A micro racing quadcopter needs 20,000 of these a year, one round each 50 mm propeller, to keep walls off the blades and to carry a quarter of the camera tower. From the rotor axis and the frame plate's top face, the tips sweep 13.7 to 17.4 mm up; M2 threads wait 10.1 mm up, in a bracket whose face lies 26.4 mm out on the side away from the craft's centre, and in two posts whose faces lie 27.5 mm out, 45° either side of the line to the centre. On that line a tower tab enters 22.5 mm up, 4.28 mm high and 3.14 mm across its bearing corners, and pushes down with up to 12.5 N; board corners reach to 27.0 mm from the axis at 11 to 12 mm up and to 28.0 mm at 17 to 18 mm, and crashes bring 10 N inward or upward on the outer side.

The blades need a band all round, but the tab sits above it and a board corner pokes in below. So the ring is 55 mm outside with a 1 mm wall and a 6 mm band, and toward the centre it rises in a hump over an arch.

At this volume a mould pays. Glass-filled nylon is stiff in a thin wall and tough enough for crashes. The wall has 0.5° of draft, and one slide forms the tab slot, 4.2 mm high and 3.1 mm wide, for a light press fit.

Three lugs hang below the band for the screws, and their holes are drilled after moulding. The two toward the posts are countersunk from inside, where the heads lie lower than the blades.

Squeezed by 10 N as a free ring, the wall sees 0.318 × 10 × 27 = 86 N mm. At the slot, where 5.6 mm of height remains, that is about 92 MPa. This is high for nylon in moist air, so the bracket's support at the outer side matters.

The model, in FreeCAD:

```python
"""Guard. The origin lies on the rotor's axis at the band's lower edge, 11.3 mm above the frame plate's top face; +z points up, +x to the craft's centre."""

import math

import FreeCAD as App
import Part
from FreeCAD import Vector

CLEAR_D = 2.2
SUNK_HEAD_D = 3.3
GUARD_R = 27.5
GUARD_WALL = 1
GUARD_BAND = 6
GUARD_DRAFT = 0.5
GUARD_SCREW_DROP = 1.2
LUG_ANGLES = (45, 180, -45)
INNER_LUGS = LUG_ANGLES[::2]
LUG = [(0, -3.8), (1.6, -3.1), (3.4, -1.3), (6.5, 0)]
HUMP = [(0, 15.4), (7, 14.9), (11.4, 12.5), (15.5, 8.9), (19, 7), (21.3, 6.3), (23.5, GUARD_BAND)]
ARCH = [(0, 5.6), (7, 4.6), (11.2, 1.7), (13.4, 0)]
TAB_SLOT_W, TAB_SLOT_H, TAB_SLOT_RISE = 3.1, 4.2, 11.2

ORIGIN = Vector(0, 0, 0)
X_DIR, Y_DIR, Z_DIR = Vector(1, 0, 0), Vector(0, 1, 0), Vector(0, 0, 1)


def wave(half):
    """A smooth edge that is symmetric about x = 0, from left to right."""
    return [*[(-x, y) for x, y in reversed(half[1:])], *half]


def guard_wave(half, floor, **tangents):
    """What lies between the wave of the guard's hump, arch or lug and a level floor, seen from the ring's middle."""
    points = [Vector(0, x, y) for x, y in wave(half)]
    edge = Part.BSplineCurve()
    edge.interpolate(points, **tangents)
    sides = Part.makePolygon([points[-1], Vector(0, half[-1][0], floor), Vector(0, -half[-1][0], floor), points[0]])
    return Part.Face(Part.Wire([edge.toShape(), *sides.Edges]))


def guard_ring():
    """The guard without its slot and holes; the hump lies toward +x."""
    lean = math.tan(math.radians(GUARD_DRAFT))
    low, high, bore = LUG[0][1] - 1, HUMP[0][1] + 1, GUARD_R - GUARD_WALL
    reach = Vector(GUARD_R + 1, 0, 0)

    guard = Part.makeBox(3 * GUARD_R, 3 * GUARD_R, GUARD_BAND, Vector(-1.5 * GUARD_R, -1.5 * GUARD_R, 0))
    guard = guard.fuse(guard_wave(HUMP, 0).extrude(reach)).removeSplitter()  # the hump that carries the tower
    guard = guard.cut(guard_wave(ARCH, low).extrude(reach))  # the arch that clears the stack

    rim = guard_wave(LUG, 0.05, InitialTangent=Vector(0, 1, -0.1), FinalTangent=Vector(0, 1, 0.1))
    lug = rim.translated(Vector(bore - 2, 0, 0)).extrude(Vector(GUARD_WALL + 3, 0, 0))
    guard = guard.multiFuse([lug.rotated(ORIGIN, Z_DIR, turn) for turn in LUG_ANGLES]).removeSplitter()

    # the wall, drafted from the band's lower edge
    profile = [
        Vector(bore - low * lean, 0, low),
        Vector(GUARD_R + low * lean, 0, low),
        Vector(GUARD_R, 0, 0),
        Vector(GUARD_R - high * lean, 0, high),
        Vector(bore - high * lean, 0, high),
    ]
    wall = Part.Face(Part.makePolygon([*profile, profile[0]])).revolve(ORIGIN, Z_DIR, 360)
    return guard.common(wall).removeSplitter()


def lug_seat(turn):
    """Where a lug's screw seats, facing out of its hole: the inner lugs' from within the ring, the outer lug's from without."""
    radius, facing = (GUARD_R - GUARD_WALL, -90) if turn in INNER_LUGS else (GUARD_R, 90)
    return App.Placement(ORIGIN, App.Rotation(Z_DIR, turn)) * App.Placement(
        Vector(radius, 0, -GUARD_SCREW_DROP), App.Rotation(Y_DIR, facing)
    )


guard = guard_ring()

slot = Part.makeBox(
    GUARD_R + 1, TAB_SLOT_W, TAB_SLOT_H, Vector(0, -TAB_SLOT_W / 2, TAB_SLOT_RISE - TAB_SLOT_H / 2)
)
guard = guard.cut(slot)

hole = Part.makeCylinder(
    CLEAR_D / 2, 4 * GUARD_WALL, Vector(GUARD_R - 2 * GUARD_WALL, 0, -GUARD_SCREW_DROP), X_DIR
)
for turn in LUG_ANGLES:
    guard = guard.cut(hole.rotated(ORIGIN, Z_DIR, turn))

# 90 degree countersinks, with room for the head above them
sink = Part.makeCone(SUNK_HEAD_D / 2, 0, SUNK_HEAD_D / 2, ORIGIN, Vector(0, 0, -1))
head = Part.makeCylinder(SUNK_HEAD_D / 2, GUARD_WALL)
for turn in INNER_LUGS:
    seat = lug_seat(turn).toMatrix()
    guard = guard.cut(sink.fuse(head).transformed(seat))

result = guard.removeSplitter()
Part.show(result)
```
